Loose items such as cable ducts lie on the steel floor plate of a robot cell and get kicked out of place. A low corner stop is wanted that catches the corner of such an item.

- It stands on the flat top of a 35 mm thick plate of weldable steel and stays there for good.
- It must catch two sides that meet at 90°, over at least 30 mm along each.
- It must stand at least 40 mm high.
- A kick of 1 kN at its top edge must not bend it.
- Dust, splashing water and boots.
- Two a robot, 800 a year.

Two upright faces at a right angle are what rolled angle bar already has, so the part is a sawn length of it and needs no other shaping. S235 welds to the plate without preparation.

The bar is 40 × 40 × 6 mm, which gives 34 mm from the inner corner to the end of each leg. Rolled bar is rounded in that corner, by about 6 mm, which the program leaves out: a sharp-cornered duct stops some 2 mm short of both faces, and each leg still covers 32 mm of its side. It is cut 45 mm long and stood on its sawn end, so that length is the height. A kick of 1 kN at the top gives 45 Nm at the foot; from the worst side, across the angle's weakest axis, the section modulus is about 1.57 cm³ and that is 29 MPa, far below the 235 MPa at which the steel yields.

It has no holes or feet: the L-shaped end offers a weld line along both legs. A folded strip would do the same work but needs a cut and a bend. It is painted against rust.

CAD program (CadQuery, mm):

```python
"""Plate angle."""

import cadquery as cq

ANGLE_LEG, ANGLE_WALL, ANGLE_HEIGHT = 40, 6, 45

result = (
    cq.Workplane("XY")
    .polyline([
        (0, 0),
        (ANGLE_LEG, 0),
        (ANGLE_LEG, ANGLE_WALL),
        (ANGLE_WALL, ANGLE_WALL),
        (ANGLE_WALL, ANGLE_LEG),
        (0, ANGLE_LEG),
    ])
    .close()
    .extrude(ANGLE_HEIGHT)
)
```
